A ball screw's journal, threaded M10 x 1, passes through its thrust bearing, and this part clamps the bearing's inner race through a spacer of 15 mm outside diameter. From the spacer's rear face, which is the datum, there are 14.5 mm along the shaft before a pulley, inside a hole of 24 mm that does not turn. The screw pulls on the part with up to 3,200 N, reverses constantly at up to 4,000 rpm and must never work loose, yet the part has to come off for a new bearing. It is tightened to 10 Nm with a spanner before the surrounding plate is fitted. The yearly need is 400.

Two things matter: a face square to the thread, so that the race is not clamped crooked, and a lock that leaves the thread usable. I turn the nut from free-cutting steel and cut face and thread in one holding.

It is 20 mm across, which leaves 2 mm all round in the 24 mm hole, and 10 mm long, which leaves 4.5 mm to the pulley. Tightening to 10 Nm already loads the thread with about 10 / (0.2 × 0.010) = 5,000 N, and at worst the screw's 3,200 N comes on top. Taking half the thread's cylinder as shear area, 8,200 / (0.5 × π × 10 × 10) is about 52 MPa, far below the 200 MPa or so at which drawn bar of this steel yields in shear. The length therefore serves the lock more than the load.

Two M4 holes meet the thread from opposite sides at mid-length. Their grub screws have brass tips, which grip the journal without marking its thread. The wall is 5 mm, enough for a full M4 x 5 screw. Two flats, 17 mm apart, take a spanner; they lie at right angles to the grub screws, which keep the full wall.

The part in OpenSCAD (millimetres):

```openscad
// Shaft locknut.

$fn = 96;

LEAD_IN = 0.5;
BEARING_BORE = 10;
LOCKNUT_D = 20;
LOCKNUT_AF = 17;
LOCKNUT_L = 10;
GRUB_D = 4;
GRUB_AT = LOCKNUT_L / 2;
eps = 0.01;

module blank() {
    rotate_extrude()
        polygon([
            [0, 0],
            [LOCKNUT_D / 2 - LEAD_IN, 0],
            [LOCKNUT_D / 2, LEAD_IN],
            [LOCKNUT_D / 2, LOCKNUT_L],
            [0, LOCKNUT_L]
        ]);
}

module bore(d, z0, z1) {
    translate([0, 0, z0 - eps])
        cylinder(d = d, h = z1 - z0 + 2 * eps);
}

module nut() {
    difference() {
        blank();
        bore(BEARING_BORE, 0, LOCKNUT_L);
        for (side = [-1, 1])
            translate([side * LOCKNUT_AF, 0, LOCKNUT_L / 2])
                cube([LOCKNUT_AF, LOCKNUT_D, LOCKNUT_L + 2 * eps], center = true);
        translate([0, 0, GRUB_AT])
            rotate([90, 0, 0])
                bore(GRUB_D, -LOCKNUT_D, LOCKNUT_D);
    }
}

nut();
```
